Trainers point into this cylinder of a two-stroke engine display to explain inlet, exhaust, spark-plug hole and cooling water. It is viewed from the front and above, and the piston inside must be visible. Measured outward from the crankcase neck, a 75 mm round face, a liner of 40.3 mm outside and 38 mm inside reaches to 70 mm, with a 2.8 mm wide key at the rear over the first 5 mm. The piston crown reaches 75 mm. M4 threads lie on a 65 mm circle at upper rear, lower rear and lower front. The neck's transfer opening is 12 mm wide and reaches 24 mm below the axis; a 12 x 3 mm duct pocket lies 30 mm above it. The cylinder may extend to 90 mm. Someone may lift the 900 g display by its end, about 9 N. Twenty a year.

The passages cross inside the walls, which would need cores in a casting. Sintered PA12 builds them directly, with the bore upright.

A 7 mm flange bolts to the neck. The liner's 40.5 mm seat stops at a shoulder at 70 mm, and the 38 mm chamber runs on to 78, leaving 3 mm over the crown. The water jacket lies between 44.5 and 51 mm in diameter inside a 56 mm barrel, with walls of 2 and 2.5 mm. Drains of 4 mm and the cut faces let the powder out.

The upper front is removed from vertical to 15 degrees below horizontal, so viewers look down onto the piston. A pad on top carries the inlet and exhaust openings, with a relief for the upper rear screw and its key. The transfer channel runs under the bore to 47 mm. An 8 mm plug hole crosses the chamber, and the ribbed head ends in a boss at 90 mm.

The model, in FreeCAD:

```python
"""Right cylinder."""

import FreeCAD as App
import Part
from FreeCAD import Vector
from math import cos, radians, sin, tan

LEAD = 0.5
M3 = 3
M3_CLEAR = 3.4
M4_CLEAR = 4.5
CUT_DIP = 15  # the window's floor falls toward the front
FAR = 200
NECK_R = 37.5
DUCT_Z = 30
DUCT_W = 12
DUCT_H = 3
KEY_W, KEY_H, LINER_KEY_L = 3, 1.5, 5  # slot for the key that sets the liner against turning
BORE = 38
FLANGE_T, FLANGE_PCD, BARREL_D = 7, 65, 56
LINER_D = 40.5
LINER_L = 70
BLOCK_X, BLOCK_W, BLOCK_H, BLOCK_R = 42, 57, 63, 21
CHAMBER_X, HEAD_X, FIN_ROOT, FIN_TIP, HEAD_W = 78, 79, 82, 86, 61
FIN_GAPS, FIN_GAP = (5.8, 14, 22), 4
BOSS_D, BOSS_H, BOSS_HOLE_D, BOSS_HOLE_DEPTH = 11, 11, 4, 8
JACKET_D, RISER_AT, OUTLET_X, OUTLET_D = (44.5, 51), (20, 23.8, -8), 69, 9
UNION_X, UNION_Y, UNION_Z, UNION_D = 23, 14, -30.5, 10  # water inlet under the barrel
DRAIN_D, DRAIN_Z = 4, -19  # inlet and drain of the jacket's lobes, by which the powder leaves
JACKET_SIDE = [(8, -3), (8, -20), (54, -20), (54, -30), (66, -30), (66, -4.5), (77, -4.5), (77, 30), (54, 30), (54, -3)]
SIDE_RIB_X, SIDE_RIB_Z, SIDE_RIB_L, SIDE_RIB_H = 53, (-0.5, -11), 20, 7.5
PLUG_X, PLUG_Z, PLUG_D = 72, -12, 8
PAD_Z, PAD_T, EAR = BLOCK_H / 2, 6, (43, 31)
PAD_SIDE = [(5, 0), (61, 0), (61, 19), (50, 30), (36, 27.5), (14, 19), (6, 6)]
TRUNK_SIDE, TRUNK_H = [(5, 0), (52, 0), (52, 22), (36, 20), (14, 17), (6, 6)], 14
PORT_Z, INLET_AT, INLET_SIZE, INLET_STUD = 8, (20.5, 7.5), (9, 12.5), (20, 17.5)
EXHAUST = [(PAD_Z + 0.5, (43, 12.5), (15.5, 18)), (PORT_Z, (47, 8), (12, 11))]  # z, centre, size
EXHAUST_HOLE_AT, EXHAUST_HOLE_WAY = (39.5, 1.5, 24), (0.3, -0.6, 0.8)
DUCT_SIDE = [(0, DUCT_Z + DUCT_H / 2), (0, DUCT_Z - DUCT_H / 2), (19, 23.5), (19, 26)]
TRANSFER_W, TRANSFER_R, TRANSFER_X = 12, 24, (40, 47)
CUT_ANGLES = [45, 225, 315]

X, Y, Z = Vector(1, 0, 0), Vector(0, 1, 0), Vector(0, 0, 1)


def ring_of(pcd, angles):
    return [(pcd / 2 * cos(radians(a)), pcd / 2 * sin(radians(a))) for a in angles]


def rod(radius, length, start, way, seam=-Y):
    """Cylinder with its seam on the given side, by default toward the window."""
    solid = Part.makeCylinder(radius, length)
    solid.Placement = App.Placement(start, App.Rotation(seam, way.cross(seam), way, "ZXY"))
    return solid


def prism(points, way):
    return Part.Face(Part.makePolygon(points + points[:1])).extrude(way)


def joined(arcs):
    """Closed wire of the arcs, with a line from each to the next."""
    edges = []
    for arc, following in zip(arcs, arcs[1:] + arcs[:1]):
        edges += [arc, Part.makeLine(arc.Vertexes[-1].Point, following.Vertexes[0].Point)]
    return Part.Wire(edges)


def rounded(size, radius, centre=Vector(0, 0, 0)):
    x, y = size[0] / 2 - radius, size[1] / 2 - radius
    corners = [(x, y), (-x, y), (-x, -y), (x, -y)]
    return joined([
        Part.makeCircle(radius, centre + Vector(cx, cy, 0), Z, 90 * i, 90 * i + 90)
        for i, (cx, cy) in enumerate(corners)
    ])


def rounded_block(width, start, end):
    """Block along X with the corners of the cylinder's outside."""
    face = Part.Face(rounded((width, BLOCK_H), BLOCK_R))
    # X to Y, Y to Z, Z to X
    face.Placement = App.Placement(Vector(start, 0, 0), App.Rotation(Vector(1, 1, 1), 120))
    return face.extrude(X * (end - start))


def opened(part):
    """The piece less its upper front sector."""
    side = [(0, 0), (0, FAR), (-FAR, FAR), (-FAR, -FAR * tan(radians(CUT_DIP)))]
    sector = prism([Vector(-FAR, y, z) for y, z in side], X * (2 * FAR))
    return part.cut(sector)


def ports():
    """Inlet and exhaust, from the port pad into the bore."""
    inlet = Part.Face(rounded(INLET_SIZE, 3.5, Vector(*INLET_AT, PORT_Z))).extrude(Z * PAD_Z)
    sections = [rounded(size, 2.5, Vector(*at, z)) for z, at, size in EXHAUST]
    exhaust = Part.makeLoft(sections, True)
    return inlet.fuse(exhaust)


def duct():
    """From a blind pocket in the neck through the flange, toward the inlet."""
    return prism([Vector(x, -DUCT_W / 2, z) for x, z in DUCT_SIDE], Y * DUCT_W)


def jacket():
    """Water space: a ring round the chamber, a lobe down each flank, and a riser."""
    inner, outer = (d / 2 for d in JACKET_D)
    ring = rod(outer, HEAD_X, Vector(0, 0, 0), X).cut(rod(inner, HEAD_X, Vector(0, 0, 0), X))
    side = prism([Vector(x, -BORE, z) for x, z in JACKET_SIDE], Y * (2 * BORE))
    riser_r = 3.6 / 2
    reach = X * (11 / 2 - riser_r)
    slot = joined([
        Part.makeCircle(riser_r, Vector(*RISER_AT) + reach, Z, -90, 90),
        Part.makeCircle(riser_r, Vector(*RISER_AT) - reach, Z, 90, 270),
    ])
    riser = Part.Face(slot).extrude(Z * 13)
    drains = [
        Part.makeCylinder(DRAIN_D / 2, BARREL_D / 2, Vector(UNION_X, y, DRAIN_Z), -Z)
        for y in (UNION_Y, -UNION_Y)
    ]
    return ring.common(side).fuse([riser] + drains)


def cylinder(angles):
    barrel = rod(NECK_R, FLANGE_T, Vector(0, 0, 0), X).fuse(
        rod(BARREL_D / 2, HEAD_X, Vector(0, 0, 0), X)
    )

    block = rounded_block(BLOCK_W, BLOCK_X, HEAD_X)
    block = block.makeFillet(2, min(block.Faces, key=lambda f: f.CenterOfMass.x).Edges)

    gaps = [
        Part.makeBox(FIN_TIP, FAR, FIN_GAP, Vector(FIN_ROOT, -FAR / 2, side * z - FIN_GAP / 2))
        for z in FIN_GAPS
        for side in (1, -1)
    ]
    head = rounded_block(HEAD_W, HEAD_X, FIN_TIP)
    head = head.makeFillet(4.5, max(head.Faces, key=lambda f: f.CenterOfMass.x).Edges)
    head = head.cut(gaps)
    head = head.fuse(rod(BOSS_D / 2, BOSS_H, Vector(HEAD_X, 0, 0), X))
    hole_end = Vector(HEAD_X + BOSS_H - BOSS_HOLE_DEPTH, 0, 0)
    head = head.cut(rod(BOSS_HOLE_D / 2, BOSS_HOLE_DEPTH, hole_end, X))

    barrel = barrel.fuse(block).fuse(head)
    for z in SIDE_RIB_Z:
        rib_w = HEAD_W + 1
        corner = Vector(SIDE_RIB_X - SIDE_RIB_L / 2, -rib_w / 2, z - SIDE_RIB_H / 2)
        rib = Part.makeBox(SIDE_RIB_L, rib_w, SIDE_RIB_H, corner)
        barrel = barrel.fuse(rib.makeFillet(2.4, rib.Edges))

    union = Part.makeCylinder(UNION_D / 2, BARREL_D / 2, Vector(UNION_X, -UNION_Y, UNION_Z))
    union = union.makeFillet(1, min(union.Faces, key=lambda f: f.CenterOfMass.z).Edges)

    key = Part.makeBox(LINER_KEY_L + LEAD, LINER_D / 2 + KEY_H, KEY_W, Vector(0, 0, -KEY_W / 2))
    bore = rod(BORE / 2, CHAMBER_X, Vector(0, 0, 0), X)
    bore = bore.makeFillet(4, max(bore.Faces, key=lambda f: f.CenterOfMass.x).Edges)
    bore = bore.fuse(rod(LINER_D / 2, LINER_L, Vector(0, 0, 0), X)).fuse(key)

    transfer = Part.makeBox(
        TRANSFER_X[1], TRANSFER_W, TRANSFER_R, Vector(0, -TRANSFER_W / 2, -TRANSFER_R)
    )
    plug = Part.makeCylinder(PLUG_D / 2, FAR, Vector(PLUG_X, -FAR / 2, PLUG_Z), Y)
    screws = [
        rod(M4_CLEAR / 2, FLANGE_T, Vector(0, y, z), X)
        for y, z in ring_of(FLANGE_PCD, angles)
    ]
    return barrel.fuse(union).cut(bore).cut(jacket()).cut(transfer).cut(plug).cut(screws)


ear = rod(6, PAD_T, Vector(*EAR, PAD_Z - PAD_T), Z)
trunk = prism([Vector(x, y, PAD_Z - PAD_T) for x, y in TRUNK_SIDE], -Z * TRUNK_H)
# room for the screw and its key
screw_room = rod(4.2, 32, Vector(0, *ring_of(FLANGE_PCD, CUT_ANGLES)[0]), X, seam=Y)
pad = prism([Vector(x, y, PAD_Z) for x, y in PAD_SIDE], -Z * PAD_T)
pad = pad.makeFillet(
    6, [e for e in pad.Edges if e.BoundBox.ZLength > PAD_T / 2 and e.CenterOfMass.y > 1]
)
pad = pad.fuse(ear).fuse(trunk)
pad = pad.cut(rod(JACKET_D[1] / 2 + 1, FAR, Vector(-FAR / 2, 0, 0), X))
pad = pad.cut(screw_room).removeSplitter()

way = Vector(*EXHAUST_HOLE_WAY)
way.normalize()
exhaust_hole = Part.makeCylinder(2.5, 22, Vector(*EXHAUST_HOLE_AT) - way * 11, way)

right = cylinder(CUT_ANGLES).fuse(pad).cut(ports()).cut(duct()).cut(exhaust_hole)
for at, diameter, depth in [
    (EAR, M3_CLEAR, PAD_T),
    (INLET_STUD, M3, 3.5),
    ((OUTLET_X, 0), OUTLET_D, 7.5),
]:
    right = right.cut(rod(diameter / 2, depth, Vector(*at, PAD_Z - depth), Z))

result = opened(right).removeSplitter()
Part.show(result)
```
